- Sits on the end of a wrist motor's hollow shaft and carries a brake star and an encoder disc at up to 3,000 rpm.
- Datum: the shaft's end face is z 0, positive away from the motor.
- Shaft: 29.97 mm outside, 14 mm bore, 24 mm long up to threads 4.5 mm deep. Six M3 x 30 cap screws on a 20.5 mm circle clamp part and shaft together.
- Star: 3 mm thick, bore 35 mm, from z -1 to 2, on a 0.5 mm tolerance ring that slips at 0.25 N m.
- Motor's code disc: glass, 36 x 29 x 1 mm, underside z 5.5, bonded on, must run true.
- Second code disc: 25 mm in diameter, same height, turns slowly inside the first on a 12 mm tube.
- Fixed parts: a plate up to z -1.5, a read head from z 7.5.
- The ring's seat must not wear when the star slips.
- 900 a year.

Three diameters must run true to the shaft: its pilot, the star's seat and the code disc's lip. All are round, so the hub is turned. C45 steel gives the tolerance ring a seat that wears less than aluminium when the star slips.

A 1 mm deep pilot of 30.01 mm fits over the shaft. The web on the shaft's end is 2 mm thick, so the 30 mm screws keep 4 mm of thread without reaching the bottom. The star's seat is 34 mm in diameter; with the 0.5 mm ring it fills the 35 mm bore. A 36 mm rim above it keeps the star from climbing off.

That rim lifts the glass disc to z 5.5 and centres it on a 28.98 mm lip, 1 mm high. Inside, the rim is bored to 27 mm: the screw heads reach 26 mm across, and the second disc turns with 1 mm of clearance. The top at z 6.5 stays 1 mm under the read head. The 14 mm centre bore clears the tube by 1 mm.

CAD program (build123d, mm):

```python
"""Small brake hub. z runs away from the motor, and the shaft's end face, the brief's z 0, lies at z = 32.5 here."""

from types import SimpleNamespace
from build123d import *

PHASE_PLUG = (6, 3)
SIGNAL_PLUG = (3, 3)
TERMINAL = (3.8, 0)
SMALL = SimpleNamespace(
    d=80, rim=50, top=61, ring_bore=63,
    neck=78, neck_face=59, socket=68, pocket=62, pocket_from=31, channel=12,
    radial=(3, 10), radial_count=8,
    chamber=75, out=-43, seat=-24,
    gear_flange=74, gear_flange_t=7, gear_pcd=64, gear_body=54, gear_depth=26, gear_screw=(3, 12), gear_count=8,
    gear_out=45, out_pcd=34, out_sink=4, gear_shaft=18, gear_bore=14, gear_in=27, in_pcd=20.5, in_face=8.5,
    stator=60, stack=10, stack_at=8.5, winding=4.5, stator_rim=1.8, air_gap_d=43, rotor_bore=33,
    plate_at=24, plate_top=31, plate_pcd=67, plate_screw=(3, 12), bearing=(30, 37, 4), rotor_screw=(3, 30),
    pin_r=24.5, post_r=34.5, tube=(12, 1.5), wires=(2.2, 2),
    lead_rise=7, lead_bend=8, lead_crown=(6.5, 3.8), tie_r=15.5,
    sockets={
        "motor": (-17.5, 0, 180, PHASE_PLUG), "tube power": (-3.4, -29, 90, TERMINAL), "neck power": (18.5, -3, 0, TERMINAL), "tube data": (4.3, -30, 90, SIGNAL_PLUG),
        "neck data": (17, 4.7, 0, SIGNAL_PLUG), "brake": (26, 17, 270, SIGNAL_PLUG), "encoder": (-25.5, -14, 90, SIGNAL_PLUG)})
SLIP = 0.04
BOND = 0.06
CENTRING = 0.02
STAR_T = 3
CLEAR = {2.5: 2.9, 3: 3.4, 4: 4.5, 5: 5.5, 6: 6.6, 8: 9}


def outline(points, plane=Plane.XY):
    """A closed polygon; a third number rounds that corner, or chamfers it if negative."""
    with BuildSketch() as sketch:
        with BuildLine():
            Polyline([p[:2] for p in points], close=True)
        make_face()
        for p in points:
            if len(p) == 3:
                corner = sketch.vertices().sort_by_distance((*p[:2], 0))[0]
                fillet(corner, p[2]) if p[2] > 0 else chamfer(corner, -p[2])
    face = sketch.sketch.face()
    return plane * (face if face.normal_at().Z > 0 else -face)


def section(*points):
    """The half section of a round piece, as (diameter, z), with the third number of outline."""
    return outline([(p[0] / 2, *p[1:]) for p in points], Plane.XZ)


def round_about(r, angles, z=0):
    return [Rot(0, 0, a) * Pos(r, 0, z) for a in angles]


def spaced(count, start=0):
    return [start + 360 * k / count for k in range(count)]


def disc_z(j):
    """The underside of both code discs."""
    return j.plate_top + 7


def journal(j):
    """The rear bearing is bonded on: an aluminium shaft would not keep a press fit."""
    return j.bearing[0] - BOND / 2


def star_seat(j):
    """Diameter and underside of the hub's seat for the star."""
    return 2 * j.pin_r - 15, j.plate_top + 0.5


def motor_disc_bore(j):
    return star_seat(j)[0] - 5


j = SMALL

(seat, low), pilot = star_seat(j), journal(j) + SLIP
high, rim_in, rim_out, lip = low + STAR_T, motor_disc_bore(j) - 2, seat + 2, motor_disc_bore(j) - CENTRING
with BuildPart() as part:
    revolve(section((j.gear_bore, low + 1), (pilot, low + 1), (pilot, low, -0.3), (seat, low, -0.4), (seat, high), (rim_out, high),
                    (rim_out, disc_z(j)), (lip, disc_z(j)), (lip, disc_z(j) + 1), (rim_in, disc_z(j) + 1), (rim_in, high), (j.gear_bore, high)), Axis.Z)
    with Locations(round_about(j.in_pcd / 2, spaced(6))):
        Hole(CLEAR[3] / 2)

result = part.part
```
